- Joins a screw cylinder, the motor beside it and the leg's foot, and encloses their belt.
- Datum: the screw's axis, and the face on which cylinder and motor both stand; depths run down from it.
- Cylinder: 95 mm square, pilot 60 × 5 mm, M8 threads on a 72 mm square.
- Motor: axis at x = 112 mm, sliding ±2 mm; pilot 95 × 5 mm, 9 mm holes on a 92 mm square, body 110 mm square. It lifts off with its 49.4 mm pulley.
- Pulleys lie 12–42 mm deep. The belt, 25 mm wide, runs midway on them. It measures 69 mm over the screw's pulley and slips off downward.
- Foot, on a 10 mm spacer that lies at 48 mm depth: M8 holes at (±20, ±46), 6 mm dowels at (0, ±46). Two M6 screws at (−42, ±49) hold the spacer itself.
- A removable cover closes the motor's end, on M6 screws at (44, ±50) and (112, ±47). A sensor splitter hangs by one M4 screw on the other, 14 mm deep.
- Load 28.8 kN along the screw, both ways.
- 120 a year.

The leg's whole thrust must get round the pulley. I mill the case from 6061 plate, 222 × 116 × 48 mm, with a pocket 38 mm deep. Beside the screw's pulley the side walls are 20 mm thick, and the cylinder's square foot overlaps them, so a push goes straight down into the foot.

In pull, four M8 screws carry 7.2 kN each. Their heads sit above the belt on 5 mm of metal: 7,200 / (π × 13 × 5) = 35 MPa in shear.

Both pilots' seats are cut in one set-up, which keeps the axes parallel. The motor's seat, screw slots and 54 mm pulley opening are all lengthened by 4 mm for tensioning. Pockets keep the motor's nuts from turning, so one hex key does the job. Black anodising finishes it.

The model, in build123d:

```python
"""Belt case. Milled from plate. The thrust passes from the cylinder through its walls to the foot.

Z runs up the screw's axis from the face toward the foot; the face under cylinder and motor is at z = 48.
COVER_Z, CASE_Z and SPLITTER_Z are heights above the pin in the leg's foot.
"""

from build123d import *

FOOT_SCREWS = [(x, y) for x in (-20, 20) for y in (-46, 46)]
FOOT_DOWELS = [(0, -46), (0, 46)]
COVER_Z, COVER_T, CASE_H = 56, 10, 48
CASE_IN, CASE_OUT, CASE_W, CASE_R = -50, 172, 116, 4
CASE_POCKET_R, CASE_POCKET_H, PULLEY_ROOM, PULLEY_WAY, BARREL_SCREW_SEAT = 35, 38, 76, 54, 43
COVER_SCREWS = [(x, s * y) for x, y in ((44, 50), (112, 47)) for s in (-1, 1)]
FOOT_SPACER_SCREWS = [(-42, s * 49) for s in (-1, 1)]
MOTOR_X, TENSION = 112, 2  # centres of a 400 mm belt; the motor slides this far each way
NUT_POCKET_L, NUT_POCKET_W, NUT_POCKET_H, NUT_POCKET_R = 21, 13.2, 12, 3.5  # a nut that lies on the cover still meets its screw
TIE_HOLES = [(x, y) for x in (-36, 36) for y in (-36, 36)]  # M8 on the square that ISO 15552 gives an 80 mm bore
HOUSING_PILOT_D = 60
MOTOR_PILOT_D = 95
MOTOR_PILOT_H = 5
MOTOR_HOLES = [(x, y) for x in (-46, 46) for y in (-46, 46)]
SPLITTER_Z = 100
SPLITTER_THREAD = 7
CLEAR = {4: 4.5, 5: 5.5, 6: 6.6, 8: 9, 10: 11}
PITCH = {4: 0.7, 5: 0.8, 6: 1, 8: 1.25, 10: 1.5, 12: 1.75}
COUNTERBORE = 14
DOWEL = 6
CASE_Z = COVER_Z + COVER_T
UP = (Align.CENTER, Align.CENTER, Align.MIN)


def broken(corners):
    """The points of an outline; a third number chamfers that corner."""
    points = []
    for k, corner in enumerate(corners):
        here = Vector(corner[:2])
        if len(corner) == 2:
            points.append(corner)
            continue
        for other in (corners[k - 1], corners[(k + 1) % len(corners)]):
            cut = here + (Vector(other[:2]) - here).normalized() * corner[2]
            points.append((cut.X, cut.Y))
    return points


def half_section(corners):
    """A sketch in the XZ plane from (diameter, height) or (diameter, height, chamfer), to be revolved about Z."""
    with BuildSketch(Plane.XZ) as sketch:
        Polygon(*broken([(c[0] / 2, *c[1:]) for c in corners]), align=None)
    return sketch.sketch


def turned(corners):
    with BuildPart() as part:
        revolve(half_section(corners), Axis.Z)
    return part.part


def tapped(d, depth, pitches=3):
    """A blind tapped hole down from z = 0: the thread, and the core hole some pitches deeper with the drill's point."""
    core, end = round(d - PITCH[d] + 0.001, 1), depth + pitches * PITCH[d]
    return turned([(0, 0), (d, 0), (d, -depth), (core, -depth), (core, -end), (0, -end - 0.18 * core)])


DOWEL_DEPTH = 10
CASE_MID, CASE_L = (CASE_IN + CASE_OUT) / 2, CASE_OUT - CASE_IN
MOTOR_SCREWS = [(MOTOR_X + x, y) for x, y in MOTOR_HOLES]
PILOT_RECESS_D, PILOT_RECESS_H = MOTOR_PILOT_D + 0.1, MOTOR_PILOT_H + 0.5
FOOT_THREAD, COVER_THREAD = 19, 13

with BuildPart() as case:
    with BuildSketch():
        with Locations((CASE_MID, 0)):
            RectangleRounded(CASE_L, CASE_W, CASE_R)
        Circle(HOUSING_PILOT_D / 2, mode=Mode.SUBTRACT)
        with Locations(*TIE_HOLES):
            Circle(CLEAR[8] / 2, mode=Mode.SUBTRACT)
        with Locations(*MOTOR_SCREWS):
            SlotCenterToCenter(2 * TENSION, CLEAR[8], mode=Mode.SUBTRACT)
        with Locations((MOTOR_X, 0)):
            SlotCenterToCenter(2 * TENSION, PULLEY_WAY, mode=Mode.SUBTRACT)
    extrude(amount=CASE_H)
    with BuildSketch():  # room for the belt, and to slip it off the screw's pulley
        with Locations((MOTOR_X / 2, 0)):
            SlotCenterToCenter(MOTOR_X, 2 * CASE_POCKET_R)
        Circle(PULLEY_ROOM / 2)
    extrude(amount=CASE_POCKET_H, mode=Mode.SUBTRACT)
    with Locations(*TIE_HOLES):  # the heads of the barrel's screws lie above the belt
        Cylinder(COUNTERBORE / 2, BARREL_SCREW_SEAT, align=UP, mode=Mode.SUBTRACT)
    with BuildSketch():  # pockets that keep the motor's nuts from turning
        with Locations(*MOTOR_SCREWS):
            RectangleRounded(NUT_POCKET_L, NUT_POCKET_W, NUT_POCKET_R)
    extrude(amount=NUT_POCKET_H, mode=Mode.SUBTRACT)
    with BuildSketch(Plane.XY.offset(CASE_H)):  # guide of the motor's pilot
        with Locations((MOTOR_X, 0)):
            SlotCenterToCenter(2 * TENSION, PILOT_RECESS_D)
    extrude(amount=-PILOT_RECESS_H, mode=Mode.SUBTRACT)
    for holes, d, depth in ((FOOT_SCREWS, 8, FOOT_THREAD), (COVER_SCREWS + FOOT_SPACER_SCREWS, 6, COVER_THREAD)):
        with Locations(*[Pos(hole) * Rot(X=180) for hole in holes]):
            add(tapped(d, depth), mode=Mode.SUBTRACT)
    with Locations(*FOOT_DOWELS):
        Cylinder(DOWEL / 2, DOWEL_DEPTH, align=UP, mode=Mode.SUBTRACT)
    with Locations(Pos(CASE_IN, 0, SPLITTER_Z - CASE_Z) * Rot(Y=-90)):
        add(tapped(4, SPLITTER_THREAD), mode=Mode.SUBTRACT)

result = case.part
```
